On a gearbox's output shaft, one piece has to pass the ring gear's thrust to a taper roller bearing. Lengths are from the gear's hub face.
- Shaft: 65 mm.
- Gear hub: 98 mm outside.
- The gear's key sticks out 11 mm beyond the hub face. It is 20 mm wide and its top lies 37.5 mm from the axis.
- Bearing: 65 x 100 x 23, its inner ring's face at 27.2 mm. Only that ring may be touched, up to 76 mm diameter.
- Thrust below 12.5 kN, turning with the shaft in oil.
- 3,000 a year.

This is a plain ring in compression, so C45 tube, turned and faced at both ends, is enough. The faces matter most, because they set the bearing square to the gear.

The bore is 65.2 mm and slides over the shaft. At the gear end a recess of 79 mm, 12 mm deep, swallows the key's nose with 1 mm to spare endways. The key's top corners reach a radius of 38.8 mm, so they clear the recess by 0.7 mm.

Outside, the ring is 88 mm round the recess, which leaves a 4.5 mm wall. At 12.5 kN that section sees about 11 MPa. Towards the bearing it narrows to 76 mm, so it presses on the inner ring and stays off the cage.

CAD program (OpenSCAD, mm):

```openscad
// Output spacer. It lies along z, with z = 0 at the middle of the gearbox:
// the gear's hub face is at z = -25.8, the bearing's inner ring at z = -53.

$fn = 192;

INPUT_UP = 17.5;  // input axis above the output axis
MODULE = 1.5;
HELIX = 15;
Z_HELICAL = 13;
Z_WHEEL = 61;
CENTRES = MODULE * (Z_HELICAL + Z_WHEEL) / 2 / cos(HELIX);
OFFSET = 37;
PINION_Y = sqrt(pow(CENTRES, 2) - pow(OFFSET + INPUT_UP, 2));
COLLAR_D = 76;
RING_HUB = [-44, -10];
SPACER_BORE = 65.2;
SPACER_D = 88;
SPACER_RECESS = [79, 12];  // recessed over the key's nose, which finds the ring gear's keyway before the fit grips
OUT_CONE = 53;
SEAT_FROM = PINION_Y + RING_HUB[0];

// A chamfered bore, from its far end back.
function bore_profile(d, start, end, edge = 0.5) = [
    [d / 2 + edge, end],
    [d / 2, end - edge],
    [d / 2, start + edge],
    [d / 2 + edge, start]
];

// The outside from the bearing end, and the inside back to it.
module spacer_profile() {
    recess = SPACER_RECESS[0] / 2;
    floor_z = SEAT_FROM - SPACER_RECESS[1];
    outside = [
        [COLLAR_D / 2, -OUT_CONE],
        [COLLAR_D / 2, 4 - OUT_CONE],
        [SPACER_D / 2, 10 - OUT_CONE],
        [SPACER_D / 2, SEAT_FROM]
    ];
    inside = concat(
        [[recess, SEAT_FROM], [recess, floor_z]],
        bore_profile(SPACER_BORE, -OUT_CONE, floor_z)
    );
    polygon(concat(outside, inside));
}

rotate_extrude()
    spacer_profile();
```
